A servo motor reads its shaft angle from a small magnet on the shaft's rear end. This part carries that magnet.

- The magnet is a disc, 6 across and 2.5 thick, magnetised across its diameter and glued in. Its outer face must lie 8 beyond the shaft's end, facing a sensor chip.
- The shaft end is 20 across. It has a centring bore, 8.00 across and 3.5 deep, then an M5 thread down to 12.5.
- The magnet must run true to the shaft; any offset becomes an angle error.
- An iron shield surrounds the part, with a 16 mm hole.
- The magnet's field must reach the chip undisturbed.
- Up to 6000 rpm, and up to 140 °C.
- It is tightened from behind, with the shaft already in the motor.
- 10,000 a year.

Steel would short-circuit the magnet's field, so the holder is non-magnetic. Brass C360 turns quickly from bar and stands 140 °C.

A thread doesn't centre, so a pilot 7.97 across and 3 long does it in the shaft's 8.00 bore, with 0.03 of play. Behind the pilot, a relief 3.8 across and 2 long gives the threading tool its run-out. The M5 thread then runs to 11, which leaves 1.5 to the end of the shaft's thread. It is set with thread locker good for 150 °C: brass grows more than steel, so heat eases the thread's grip, and a holder that crept round would give the drive a false shaft angle.

The head is 12 across, 2 clear of the shield's hole all round. It seats on the shaft's end face and is 8 high, which sets the magnet's distance. The pocket, 6.1 by 2.5, holds the magnet flush with room for glue. Two flats, 10 across and 4 deep, take a spanner from behind and leave nearly 2 of wall beside the magnet.

The model, in CadQuery:

```python
"""Magnet holder."""

import cadquery as cq

HOLDER_D, HOLDER_H, HOLDER_STUD, HOLDER_FLATS, SENSOR_MAGNET = 12, 8, (5, 11), 10, (6, 2.5)
HOLDER_PILOT = (8, 3)
PILOT_PLAY = 0.03


def turned(*points):
    """A solid of revolution about Z from (radius, z) corners."""
    return cq.Workplane("XZ").polyline(points).close().revolve(360, (0, 0), (0, 1))


HOLDER_RELIEF, HOLDER_POCKET = (3.8, 2), SENSOR_MAGNET[0] + 0.1

stud, length, head = HOLDER_STUD[0] / 2, HOLDER_STUD[1], HOLDER_D / 2
pilot, neck, shoulder = (HOLDER_PILOT[0] - PILOT_PLAY) / 2, HOLDER_RELIEF[0] / 2, -HOLDER_PILOT[1]
holder = turned(
    (0, -length), (stud - 0.6, -length), (stud, 0.6 - length), (stud, shoulder - HOLDER_RELIEF[1]), (neck, shoulder - HOLDER_RELIEF[1]), (neck, shoulder),
    (pilot - 0.4, shoulder), (pilot, shoulder + 0.4), (pilot, 0), (head, 0), (head, HOLDER_H - 0.4), (head - 0.4, HOLDER_H), (0, HOLDER_H))

top = cq.Workplane("XY", origin=(0, 0, HOLDER_H))
pocket = top.circle(HOLDER_POCKET / 2).extrude(-SENSOR_MAGNET[1])
flats = (
    top.pushPoints([(HOLDER_FLATS / 2 + 2, 0), (-HOLDER_FLATS / 2 - 2, 0)])
    .rect(4, HOLDER_D)
    .extrude(-4)
)

result = holder.cut(pocket).cut(flats)
```
